The fixed magnetic core of a 2 hp, four-pole, 60 Hz induction motor guides 3.9 mWb per pole round a rotor 94.3 mm in diameter and 110 mm long, and carries the winding; 2,000 are needed a year. It sits in a shell's 158 mm bore, over 112 mm of length up to a shoulder, and four M5 bolts pass along it on a 149 mm circle, 90° apart. The three-phase winding lies in 36 evenly spaced bundles of 44 wires, 0.95 mm thick, each wrapped in 0.25 mm paper and put in from the bore, and the core must hold 8.1 N m of reaction without turning.

Alternating flux would heat solid iron, so the core is a stack of 220 laminations, 0.5 mm thick, in M400-50A. They are stamped and interlocked, and the back is ground to 158.09 mm for a press fit that holds the torque.

The 95 mm bore leaves a 0.35 mm air gap, and the 110 mm length matches the rotor.

Each of the 36 slots takes one bundle. The slots widen outward, so the teeth keep an even 4.0 mm. The gap's peak field is about 0.75 T, and with a slot pitch of 8.3 mm at the bore the teeth carry 0.75 x 8.3 / 4.0 = 1.6 T. A slot has about 86 mm² for 31 mm² of copper, which leaves room for paper, enamel and the spaces between wires. Its 2.4 mm mouth lets the 0.95 mm wires in, and the lips beside it keep the paper from slipping out.

Four 6 mm notches in the back pass the bolts. They stand behind teeth, not slots, where the iron is deepest.

CAD program (CadQuery, mm):

```python
"""Stator core."""

from math import cos, pi, sin, tan
import cadquery as cq

SHELL_BORE = 158
CORE_L = 110
STATOR_BORE = 95
SLOTS = 36
SLOT_MOUTH = 2.4
SLOT_FOOT = 48.5
SLOT_CENTRE = 61
SLOT_R = 3.3
TIE_BC = 149
TIE_TURN = 25
TIE_CLEAR = 5.5
STATOR_R = SHELL_BORE / 2 + 0.045
SLOT_LEAN = pi / SLOTS


def u_shape(centre, r, end, lean=SLOT_LEAN):
    """A round on +x whose sides run to x = end, between teeth of even width."""
    side = (centre - r * sin(lean), r * cos(lean))
    toe = (end, side[1] - (side[0] - end) * tan(lean))
    return (
        cq.Workplane("XY")
        .moveTo(side[0], -side[1])
        .threePointArc((centre + (r if end < centre else -r), 0), side)
        .lineTo(*toe)
        .lineTo(toe[0], -toe[1])
        .close()
    )


stock = 0

slot = u_shape(SLOT_CENTRE, SLOT_R, SLOT_FOOT).extrude(CORE_L).val()
slots = (
    cq.Workplane("XY")
    .polarArray(0, 0, 360, SLOTS)
    .eachpoint(lambda loc: slot.moved(loc))
)
mouths = (
    cq.Workplane("XY")
    .polarArray(SLOT_FOOT - 0.5, 0, 360, SLOTS)
    .rect(2, SLOT_MOUTH)
    .extrude(CORE_L)
)
ties = (
    cq.Workplane("XY")
    .polarArray(TIE_BC / 2 + 4, TIE_TURN, 360, 4)
    .slot2D(8 + TIE_CLEAR + 0.5, TIE_CLEAR + 0.5)
    .extrude(CORE_L)
)

core = (
    cq.Workplane("XY")
    .circle(STATOR_R + stock)
    .circle(STATOR_BORE / 2)
    .extrude(CORE_L)
    .cut(slots)
    .cut(mouths)
    .cut(ties)
)

result = core
```
